This housing holds a tool exchange arm's gearbox; 300 a year. Datum: the arm's upright shaft (y runs back) and the cam shaft's level.

- Arm shaft: bearing housings with spigots Ø116 from above, seat at +207, and Ø110 from below, seat at -361.
- Cam shaft: along y at x -180. Cams up to Ø356, bevel wheel Ø362. Front bearing sleeve Ø84, floor at y -63.5, centred 0.2 low.
- Lever shaft: Ø25, along y, at x -340, -135.
- Motor: upright at x -180, y 33, on a 172 mm square plate, top at +287. Pinion bearing 85 x 19, seat at +194.
- Chain: leaves on the left at y 52, +40, into a signal housing that sits on a gasket, with sealing rings under its four M6 screws.
- Rear cover: face at y 142; the cams go in there.
- Brackets: faces at y 160, M16 bolts 570 x 318 apart, centred on x -165, +3. The box must shift sideways.

Arm reactions: 140 N·m, 1.8 kN. Oil stands to the cam shaft.

Bearings in two directions must keep their places in one stiff, oil-tight piece. I choose a GJL-300 sand casting, with one core forming the whole oil room. The mould parts at the feet's front faces. The back half of the round Ø164 boss below the box can't be drawn toward them, so a second core shapes it, laid in after the first. Straight sides back to the parting would save that core, but add nearly 4 kg and bury the drain plug, whose seat lies 11 mm behind the boss.

The main box is 500 wide and 505 high, with 14 mm side walls round the Ø362 bevel wheel. Its lower left corner slopes away where nothing turns. The back is open, with a 22 mm flange for the cover, so the built-up cam shaft goes in from behind.

The Ø116 and Ø110 bores are machined in line, since the arm's shaft runs through both. A post on the front wall carries the lever shaft. A tower on top holds the pinion bearing and a recess for the motor plate, which keeps the pinion square over the cam shaft.

Four feet, 42 mm thick, have level slots 56 x 18. An M16 bolt can move 20 mm each way in them. A window in the left side lets the chain out. It reaches 12 mm below the oil, so the signal housing's gasket and sealing rings must hold oil.

The model, in CadQuery:

```python
"""Cam housing. x and y run from the arm's shaft, as in the brief, but z = 0 lies 205 above the cam shaft."""

from math import cos, radians, sin, tan
import cadquery as cq

UP, DOWN, LEFT, RIGHT, FRONT, BACK = (0, 0, 1), (0, 0, -1), (-1, 0, 0), (1, 0, 0), (0, -1, 0), (0, 1, 0)


def polar(r, angle, centre=(0, 0)):
    return centre[0] + r * cos(radians(angle)), centre[1] + r * sin(radians(angle))


def bolt_circle(d, count, start=0, centre=(0, 0)):
    return [polar(d / 2, start + 360 * k / count, centre) for k in range(count)]


def corners(width, height, centre=(0, 0)):
    return [(centre[0] + i * width / 2, centre[1] + j * height / 2) for j in (1, -1) for i in (-1, 1)]


PITCH = {3: 0.5, 4: 0.7, 5: 0.8, 6: 1, 8: 1.25, 10: 1.5, 12: 1.75, 16: 2, 20: 2.5}
BEARING_6209 = (45, 85, 19)
ENTRY = (0.5, 1.5)
DRAFT = 1.5
STOCK = 4
ROOT_R = 4
SLOPE = tan(radians(DRAFT))
THICK_PLATE = 15.88
NIPPLE_SPOT = 20
RAIL_Y = (-80, -55)
FOOT_BOLTS = corners(570, 318, (-165, -202))
POT_CIRCLE_R = 500
PIVOT_R = 435
PIVOT_Y = 125
POT_OFFSET = POT_CIRCLE_R - PIVOT_R
EARTH_SPOT = (28, 1.5)
BOX_EARTH = (60, 126)
ARM_R = 300
ARM_Y = PIVOT_Y - POT_OFFSET - ARM_R
BOX_X, BOX_TOP, BOX_BOTTOM = (-415, 85), 2, -503
BOX_OUTLINE = [(BOX_X[1], BOX_TOP), (BOX_X[0], BOX_TOP), (BOX_X[0], -406), (-281, -406), (-83, BOX_BOTTOM), (BOX_X[1], BOX_BOTTOM)]
BOX_FRONT = -72
BOX_BACK = 142
BOX_FLOOR_Y = -59
BOX_WALL = 14
BOX_FLANGE = 22
BOX_CHAMFER = 46
FEET_X, FEET_Z, FEET_Y = ((-482, BOX_X[0]), (BOX_X[1], 153)), ((-90, BOX_TOP), (-406, -315)), (118, RAIL_Y[0] - ARM_Y)
FOOT_SLOT, BOX_PARTING, BOX_DRAFT = (56, 18), FEET_Y[0] - 3, 1
TOWER_X, TOWER_TOP, TOWER_BACK = (-278, -86), 82, 126
BOSS_D = 164
BOSS_BOTTOM = -566
BOSS_BORE = 110
BOSS_HOLE_Z = -547
COVER_SCREWS = [*[(x, -9) for x in (74, -45, -165, -285, -404)], *[(-404, z) for z in (-138, -266, -395)],
                (-278, -395), (-180, -443), (-80, -492), *[(74, z) for z in (-492, -371, -250, -130)]]
COVER_DOWELS = [(15, -9), (-340, -395)]
NOSE_SCREWS = bolt_circle(126, 6)
TURRET_BORE = 116
TURRET_SEAT_Z = -30
TURRET_GREASE_Z = -21
NIPPLE_SUNK = 13
TURRET_SCREWS = bolt_circle(150, 4, 45)
FILLER, DRAIN, SIGHT_GLASS = (-340, 80), (40, 98), (90, -205)  # x, y; x, y; y, z: the oil stands at the cam's axis
LIFTING_EYES = [(-345, 20), (45, 98)]
TOWER_BORE = 160
PINION_WAY = 81
PLUG_SEAT, GLASS_SEAT = (26, 4, 20), (42, 10, 26)  # spot face, its depth, thread with a pitch of 1.5
COVER_BOSS_D = 100
CAM = (-180, -205)
CAM_SLEEVE, CAM_SLEEVE_FLOOR, CAM_SLEEVE_THROW = (84, 20), 3, 0.2  # diameter, length; thick; its bore lies this far off centre
CAM_SLEEVE_AT = (CAM[0], CAM[1] - CAM_SLEEVE_THROW)
CAM_SHAFT_BORE = 18
SETTING_ROD_ROOM = 3
SHIM = 0.5
GLOBOID_HALF = 45
CAM_BEARINGS_Y = (-60, 128)
CAM_SLEEVE_Y = CAM_BEARINGS_Y[0] - SHIM - CAM_SLEEVE_FLOOR
MOTOR = (CAM[0], 33)
MOTOR_PLATE_SIDE = 172
MOTOR_PLATE_SCREWS = corners(144, 144)
RETAINER_SCREWS = bolt_circle(104, 4)
MOTOR_PLATE_DOWELS, PINION_BEARING_Z = [(77, 52), (-77, -52)], -11
TOWER_FLOOR = PINION_BEARING_Z + BEARING_6209[2]
LEVER_PIVOT = (-340, -340)
LEVER_HUB_Y = (40, 138)
LEVER_SHAFT_Y = (10, 151)
LEVER_SHAFT_D = 25
LEVER_HUB_D = 50
SIGNAL_Z = (-265, -65)
DOG_SHAFT = (-455, -165)
IDLER_SCREW = (-372, -189)
CHAIN_Y = 52
IDLER_HUB = (-8, 5)
IDLER_POST = (IDLER_SCREW[0] + 4, IDLER_SCREW[1])
SIGNAL_FACE_Y = 22
SIGNAL_ROOM_HALF = 52
SIGNAL_SCREWS = corners(42, 122, (53, DOG_SHAFT[1]))
CHAIN_WINDOW = ((CHAIN_Y - 10, CHAIN_Y + 10), (DOG_SHAFT[1] - SIGNAL_ROOM_HALF, DOG_SHAFT[1] + SIGNAL_ROOM_HALF), 8)
BOX_POSTS = [(LEVER_PIVOT, LEVER_HUB_D, LEVER_HUB_Y[0] - 0.1), (IDLER_POST, 36, CHAIN_Y + IDLER_HUB[0])]  # place, diameter, face
NIPPLE_TAP = (10, 7, 1)
BOX_TAP = (8, 17)
COVER_TAP = (8, 15)
RETAINER_TAP = (6, 13)
BOSS_TAP = (6, 9)
BOX_EYE_TAP = (12, 22)
IDLER_TAP = (8, 18)
EARTH_TAP = (6, 14)


def facing(at, way):
    """A place whose z axis points this way."""
    return cq.Plane(origin=at, xDir=RIGHT if way[0] == 0 else BACK, normal=way).location


def on_x(x, points):
    return [(x, y, z) for y, z in points]


def on_y(y, points, centre=(0, 0)):
    return [(centre[0] + x, y, centre[1] + z) for x, z in points]


def on_z(z, points, centre=(0, 0)):
    return [(centre[0] + x, centre[1] + y, z) for x, y in points]


def elevation(y, points, inset=0, radius=0):
    """An outline in x and z; it extrudes toward the front."""
    wire = cq.Wire.makePolygon([cq.Vector(x, y, z) for x, z in points], close=True)
    if inset:
        wire = wire.offset2D(-inset, "intersection")[0]
    if radius:
        wire = wire.fillet2D(radius, wire.Vertices())
    return cq.Workplane("XZ", origin=(0, y, 0)).add(wire).toPending()


def block(x, y, z):
    return cq.Workplane("XY").box(x[1] - x[0], y[1] - y[0], z[1] - z[0], centered=False).translate((x[0], y[0], z[0]))


def turned(profile, points, way=UP):
    """Revolves (radius, height) corners about an axis at each point."""
    body = cq.Workplane("XZ").polyline(profile).close().revolve(360, (0, 0, 0), (0, 1, 0)).val()
    return cq.Workplane("XY").newObject([body.moved(facing(at, way)) for at in points])


def steps(start, *lengths):
    """The profile of a stepped round: (diameter, end) after (diameter, end)."""
    profile = [(0, start)]
    for d, end in lengths:
        profile += [(d / 2, profile[-1][1]), (d / 2, end)]
    return [*profile, (0, profile[-1][1])]


def holes(points, way, d, depth):
    return turned(steps(0, (d, depth)), points, way)


def lead_in(points, way, d, size=1):
    """The chamfer at a bore's mouth."""
    return turned([(0, 0), (d / 2 + size, 0), (d / 2, size), (0, size)], points, way)


def entry_step(points, way, d):
    """A short wider step that starts a bearing square in its seat."""
    return holes(points, way, d + ENTRY[0], ENTRY[1])


def tapped(points, way, d, depth):
    pitch = PITCH[d]
    return turned(steps(0, (d, depth), (round(d - pitch, 1), depth + 2.5 * pitch)), points, way)


def cast_pad(x, z, height, radius=0, foot=0, angle=DRAFT):
    """A drafted block, toward the back if its height is positive."""
    plan = [(x[0], z[0]), (x[1], z[0]), (x[1], z[1]), (x[0], z[1])]
    return elevation(foot, plan, radius=radius).extrude(-height, taper=angle)


BOX_SEATS = [((0, 0, BOX_TOP), DOWN, TURRET_BORE, BOX_TOP - TURRET_SEAT_Z + 3), ((0, 0, BOSS_BOTTOM), UP, BOSS_BORE, 84),
             (on_y(BOX_POSTS[0][2], [LEVER_PIVOT])[0], FRONT, LEVER_SHAFT_D, BOX_POSTS[0][2] - LEVER_SHAFT_Y[0])]  # mouth, way, diameter, depth
OIL_PORTS = [((*FILLER, BOX_TOP), DOWN, PLUG_SEAT), ((*DRAIN, BOX_BOTTOM), UP, PLUG_SEAT), ((BOX_X[1], *SIGHT_GLASS), LEFT, GLASS_SEAT)]


def box_corner(size):
    """The front left edge, to be cut away."""
    corner = [(BOX_X[0], BOX_FRONT), (BOX_X[0] + size, BOX_FRONT), (BOX_X[0], BOX_FRONT + size)]
    return cq.Workplane("XY", origin=(0, 0, BOX_BOTTOM)).polyline(corner).close().extrude(TOWER_TOP - BOX_BOTTOM)


def cast_bosses(points, way, d, length):
    """Drafted; d at the root."""
    return turned([(0, 0), (d / 2, 0), (d / 2 - SLOPE * length, length), (0, length)], points, way)


def cam_housing_form():  # the outside; it parts at the feet's faces
    depth, over = BOX_PARTING - BOX_FRONT, 2 * STOCK
    back = BOX_PARTING - BOX_BACK - STOCK
    # The sloping bottom runs on to the left wall; a block fills the corner below it
    (x0, z0), (x1, z1) = BOX_OUTLINE[3:5]
    shoulder = z0 + (x0 - BOX_X[0]) * (z0 - z1) / (x1 - x0)
    plan = [*BOX_OUTLINE[:2], (BOX_X[0], shoulder), *BOX_OUTLINE[4:]]
    form = elevation(BOX_PARTING, plan).extrude(depth, taper=BOX_DRAFT)
    form = form.union(elevation(BOX_PARTING, plan).extrude(back, taper=BOX_DRAFT))
    for x, z, reaches in (((BOX_X[0], -200), (z0, -300), (depth, back)),
                          ((TOWER_X[0], TOWER_X[1] + over), (-over, TOWER_TOP + STOCK + 1.5), (depth, BOX_PARTING - TOWER_BACK)),
                          ((TOWER_X[1] - over, BOX_X[1]), (-over, BOX_TOP + over), (depth,)),  # the turret housing's pad
                          ((BOX_X[0] - over, 0), (SIGNAL_Z[0] + 26, SIGNAL_Z[1] - 26), (BOX_PARTING - SIGNAL_FACE_Y + 2,)),  # the signal housing's pad
                          *[(x, z, (BOX_PARTING - FEET_Y[1] - STOCK,)) for x in ((FEET_X[0][0], BOX_X[0] + 3), (BOX_X[1] - 3, FEET_X[1][1])) for z in FEET_Z]):
        for reach in reaches:
            form = form.union(cast_pad(x, z, -reach, foot=BOX_PARTING, angle=BOX_DRAFT))
    # The nose boss narrows toward the parting, so a second core shapes its back half
    nose = (
        cq.Workplane("XY", origin=(0, 0, BOSS_BOTTOM - STOCK))
        .circle(BOSS_D / 2)
        .extrude(BOX_BOTTOM - BOSS_BOTTOM + over + STOCK)
        .cut(block((-BOSS_D, BOSS_D), (-BOSS_D, BOX_FRONT), (BOSS_BOTTOM - 2 * STOCK, BOX_BOTTOM + 2 * over)))
    )
    return form.union(nose).cut(box_corner(BOX_CHAMFER))


def cam_housing_core():  # the oil room with its posts, pads and ribs
    flange = BOX_BACK - BOX_FLANGE
    core = (
        elevation(flange, BOX_OUTLINE, BOX_WALL, 12)
        .extrude(flange - BOX_FLOOR_Y, taper=BOX_DRAFT)
        .cut(box_corner(BOX_CHAMFER + 20))
        .cut(cast_bosses(on_y(BOX_FLOOR_Y, [CAM]), BACK, COVER_BOSS_D, -GLOBOID_HALF - BOX_FLOOR_Y))
    )
    for (x, z), d, face in BOX_POSTS:
        height = face + STOCK - BOX_FLOOR_Y
        core = core.cut(cast_bosses([(x, BOX_FLOOR_Y, z)], BACK, d + 2 * SLOPE * height, height))
        core = core.cut(cast_pad((BOX_X[0], x), (z - 8, z + 8), height - 2 * STOCK, foot=BOX_FLOOR_Y))
    core = core.cut(cast_pad((-78, BOX_X[1]), (TURRET_SEAT_Z - 2, BOX_TOP), 76 - BOX_FLOOR_Y, 10, BOX_FLOOR_Y))
    for end in ("<Y", ">Y"):
        core = core.faces(end).edges().fillet(ROOT_R)
    return (
        core.cut(cast_bosses(on_z(BOX_TOP, [MOTOR]), DOWN, 124, 20))
        .cut(cast_bosses(on_x(BOX_X[1], [SIGHT_GLASS]), LEFT, 56, 24))
        .cut(cast_bosses(on_z(BOX_TOP, LIFTING_EYES), DOWN, 32, 38))
        .union(elevation(flange, BOX_OUTLINE, BOX_FLANGE, 10).extrude(-BOX_FLANGE - STOCK))
        # Cored holes for the turret, the nose and the pinion
        .union(holes([(0, 0, TURRET_SEAT_Z - 10)], UP, TURRET_BORE - 2 * STOCK, 60))
        .union(holes([(0, 0, BOSS_BOTTOM - STOCK)], UP, BOSS_BORE - 2 * STOCK, 100))
        .union(turned(steps(TURRET_SEAT_Z, (PINION_WAY - 2 * STOCK, TOWER_FLOOR + STOCK), (TOWER_BORE - 2 * STOCK, TOWER_TOP + 3 * STOCK)), on_z(0, [MOTOR])))
    )


def make_cam_housing():
    (left, right), over, plate_z = BOX_X, 3 * STOCK, TOWER_TOP - THICK_PLATE
    housing = cam_housing_form().cut(cam_housing_core())
    # Machined faces: cover, feet, tower, both pads, nose boss and posts
    housing = housing.cut(block(BOX_X, (BOX_BACK, FEET_Y[1] + over), (BOX_BOTTOM, BOX_TOP)))
    for x in FEET_X:
        for y in ((BOX_FRONT, FEET_Y[0]), (FEET_Y[1], FEET_Y[1] + over)):
            housing = housing.cut(block(x, y, (BOX_BOTTOM, BOX_TOP)))
    housing = (
        housing.cut(block(TOWER_X, (BOX_FRONT, BOX_BACK), (TOWER_TOP, TOWER_TOP + over)))
        .cut(block((TOWER_X[1], right), (BOX_FRONT, BOX_BACK), (BOX_TOP, TOWER_TOP + over)))
        .cut(holes([(0, 0, BOSS_BOTTOM)], DOWN, 2 * BOSS_D, over))
    )
    for place, d, face in BOX_POSTS:
        housing = housing.cut(holes(on_y(face, [place]), BACK, d + over, over))
    slots = cq.Workplane("XZ", origin=(0, FEET_Y[1], 0)).pushPoints(FOOT_BOLTS).slot2D(*FOOT_SLOT).extrude(FEET_Y[1] - FEET_Y[0])
    housing = housing.cut(slots)
    # Tower
    half = (MOTOR_PLATE_SIDE + 1) / 2
    recess = block((MOTOR[0] - half, MOTOR[0] + half), (MOTOR[1] - half, MOTOR[1] + half), (plate_z, TOWER_TOP)).edges("|Z").fillet(12)
    housing = (
        housing.cut(recess)
        .cut(turned(steps(TURRET_SEAT_Z, (PINION_WAY, PINION_BEARING_Z), (BEARING_6209[1], TOWER_FLOOR), (TOWER_BORE, TOWER_TOP)), on_z(0, [MOTOR])))
        .cut(entry_step(on_z(TOWER_FLOOR, [MOTOR]), DOWN, BEARING_6209[1]))
        .cut(tapped(on_z(TOWER_FLOOR, RETAINER_SCREWS, MOTOR), DOWN, *RETAINER_TAP))
        .cut(tapped(on_z(plate_z, MOTOR_PLATE_SCREWS, MOTOR), DOWN, *BOX_TAP))
        .cut(holes(on_z(plate_z, MOTOR_PLATE_DOWELS, MOTOR), DOWN, 8, 15))
    )
    # Seats and threads
    for mouth, way, d, depth in BOX_SEATS:
        housing = housing.cut(holes([mouth], way, d, depth)).cut(lead_in([mouth], way, d))
    window_y, window_z, window_r = CHAIN_WINDOW
    housing = (
        housing.cut(holes(on_y(-GLOBOID_HALF, [CAM_SLEEVE_AT]), FRONT, CAM_SLEEVE[0], -GLOBOID_HALF - CAM_SLEEVE_Y))
        .cut(entry_step(on_y(-GLOBOID_HALF, [CAM_SLEEVE_AT]), FRONT, CAM_SLEEVE[0]))
        .cut(holes(on_y(CAM_SLEEVE_Y, [CAM_SLEEVE_AT]), FRONT, CAM_SHAFT_BORE, SETTING_ROD_ROOM))
        .cut(block((left, left + BOX_FLANGE), window_y, window_z).edges("|X").fillet(window_r))
        .cut(tapped([(0, BOX_FRONT, BOSS_HOLE_Z)], BACK, *BOSS_TAP))
        .cut(tapped(on_z(BOX_TOP, LIFTING_EYES), DOWN, *BOX_EYE_TAP))
        .cut(holes(on_z(BOX_TOP, [BOX_EARTH]), DOWN, *EARTH_SPOT))
        .cut(tapped(on_z(BOX_TOP, [BOX_EARTH]), DOWN, *EARTH_TAP))
        .cut(tapped(on_z(BOX_TOP, TURRET_SCREWS), DOWN, *BOX_TAP))
        .cut(tapped(on_z(BOSS_BOTTOM, NOSE_SCREWS), UP, *BOX_TAP))
        .cut(tapped(on_y(BOX_BACK, COVER_SCREWS), FRONT, *COVER_TAP))
        .cut(holes(on_y(BOX_BACK, COVER_DOWELS), FRONT, 8, 15))
        .cut(tapped(on_y(BOX_POSTS[1][2], [IDLER_SCREW]), FRONT, *IDLER_TAP))
        .cut(holes(on_x(left, SIGNAL_SCREWS), RIGHT, 6, BOX_FLANGE))
        .cut(turned(steps(0, (NIPPLE_SPOT, NIPPLE_SUNK), (NIPPLE_TAP[0], NIPPLE_SUNK + NIPPLE_TAP[1]), (NIPPLE_TAP[0] - NIPPLE_TAP[2], right - TURRET_BORE / 2 + 1)),
                    [(right, 0, TURRET_GREASE_Z)], LEFT))
    )
    for mouth, way, (spot, sunk, d) in OIL_PORTS:
        housing = housing.cut(turned(steps(0, (spot, sunk), (d, sunk + BOX_WALL + 1)), [mouth], way))
    return housing


result = make_cam_housing()
```
